At the commutator end of a motor's armature, the windings must not touch the steel stack or the shaft. The stack is 80 mm across, with 20 slots between 4.2 mm teeth. Taking its end face as zero, four dimples, 3 mm wide, stand out 0.25 mm at 17 mm radius on the diagonals, and two 3 mm holes lie at the same radius, left and right. The shaft is 18 mm thick, the coil ends reach out 16 mm, and the commutator starts at 22 mm. Slot liners stand out 3 mm. Wire of 1.5 mm is pulled tight over the part, which then runs at up to about 110 °C. One per motor, 5,000 a year.

Tight wire presses on every tooth and on the shaft, so the part is a star with a sleeve, moulded in one piece. PA6-GF30 stays stiff at 110 °C and is tough enough for winding.

- The star is 1.5 mm thick and copies the slots, so no steel edge meets the wire. The liners stand 1.5 mm above it and overlap the joint.
- It is 79 mm across, 0.5 mm inside the stack's rim all round, and cannot rub on the magnets.
- The sleeve is 18 mm long: 2 mm beyond the coil ends and 4 mm short of the commutator.
- Two tapered pegs, 2 mm long, enter the stack's holes and keep the arms in line with the teeth. Four 3.6 mm holes clear the dimples, so the star lies flat.
- The root of the sleeve has a 0.75 mm radius outside and 2.25 mm inside, so the wall stays even round the corner and does not sink.

The model, in build123d:

```python
"""Rear insulator."""

import math
from build123d import *

ROTOR_D = 80
ROTOR_BORE = 18
DIMPLE_D = 3
DIMPLE_R = 17
PEG_L = 2
SLOTS, TOOTH_W, SLOT_ROOT, SLOT_TOP_R, SLOT_MOUTH = 20, 4.2, 1.6, 38, 2.5  # SLOT_ROOT: the radius of a slot's round bottom
INSULATOR_T, INSULATOR_L = 1.5, 18
INSULATOR_BLEND = INSULATOR_T / 2  # at the sleeve's root; the bore's mouth is rounded with one wall more


def polar(radius, angle):
    return radius * math.cos(math.radians(angle)), radius * math.sin(math.radians(angle))


DIAGONALS = (45, 135, 225, 315)
DIMPLES = [polar(DIMPLE_R, a) for a in DIAGONALS]
PEG_HOLES = [(DIMPLE_R, 0), (-DIMPLE_R, 0)]
HANGING = (Align.CENTER, Align.CENTER, Align.MAX)


def sketch(points, plane=Plane.XY):
    """A closed outline; a third number rounds that corner."""
    with BuildSketch(plane) as outline:
        with BuildLine():
            Polyline(*[p[:2] for p in points], close=True)
        make_face()
        for x, y, radius in (p for p in points if len(p) == 3):
            fillet(outline.vertices().sort_by_distance((x, y, 0))[0], radius)
    return outline.sketch


def turned(points, plane=Plane.XY):
    """An outline of (radius, z), revolved about the plane's normal."""
    with BuildPart() as body:
        revolve(sketch(points, Plane.XZ), Axis.Z)
    return body.part.moved(plane.location)


def solid_round(points, plane=Plane.XY):
    """The same, filled to the axis."""
    return turned([(0, points[0][1]), *points, (0, points[-1][1])], plane)


def slot_half(r, inset=0.0):
    """Half the width of a slot between two parallel-sided teeth, at this distance from the axis."""
    pitch = math.radians(180 / SLOTS)
    return r * math.tan(pitch) - (TOOTH_W / 2 + inset) / math.cos(pitch)


def slot_apex(inset=0.0):
    """Where the sides of a slot would meet."""
    return (TOOTH_W / 2 + inset) / math.sin(math.pi / SLOTS)


SLOT_SIDE = [(SLOT_TOP_R, slot_half(SLOT_TOP_R), 0.5), (SLOT_TOP_R, SLOT_MOUTH / 2), (ROTOR_D / 2 + 0.4, SLOT_MOUTH / 2)]
SLOT_OUTLINE = [(slot_apex(), 0, SLOT_ROOT), *SLOT_SIDE, *[(p[0], -p[1], *p[2:]) for p in reversed(SLOT_SIDE)]]


def sleeve_r(seat):
    return seat / 2 + INSULATOR_T + 0.2


seat = ROTOR_BORE

bore = seat / 2 + 0.1
with BuildPart() as insulator:
    with BuildSketch():
        Circle(ROTOR_D / 2 - 0.5)
        with PolarLocations(0, SLOTS):
            add(sketch(SLOT_OUTLINE), mode=Mode.SUBTRACT)
        with Locations(*DIMPLES):
            Circle(DIMPLE_D / 2 + 0.3, mode=Mode.SUBTRACT)
    extrude(amount=INSULATOR_T)
    add(solid_round([(sleeve_r(seat) + 0.2, 0), (sleeve_r(seat) - 0.1, INSULATOR_L)]))
    add(solid_round([(bore + 0.2, 0), (bore, INSULATOR_L)]), mode=Mode.SUBTRACT)
    for z, radius in ((INSULATOR_T, INSULATOR_BLEND), (0, INSULATOR_BLEND + INSULATOR_T)):
        rims = insulator.edges().filter_by(GeomType.CIRCLE).filter_by_position(Axis.Z, z - 0.01, z + 0.01)
        fillet(rims.sort_by_distance((0, 0, z))[0], radius)
    with Locations(*PEG_HOLES):
        Cone(DIMPLE_D / 2 - 0.25, DIMPLE_D / 2 - 0.05, PEG_L, align=HANGING)

result = insulator.part
```
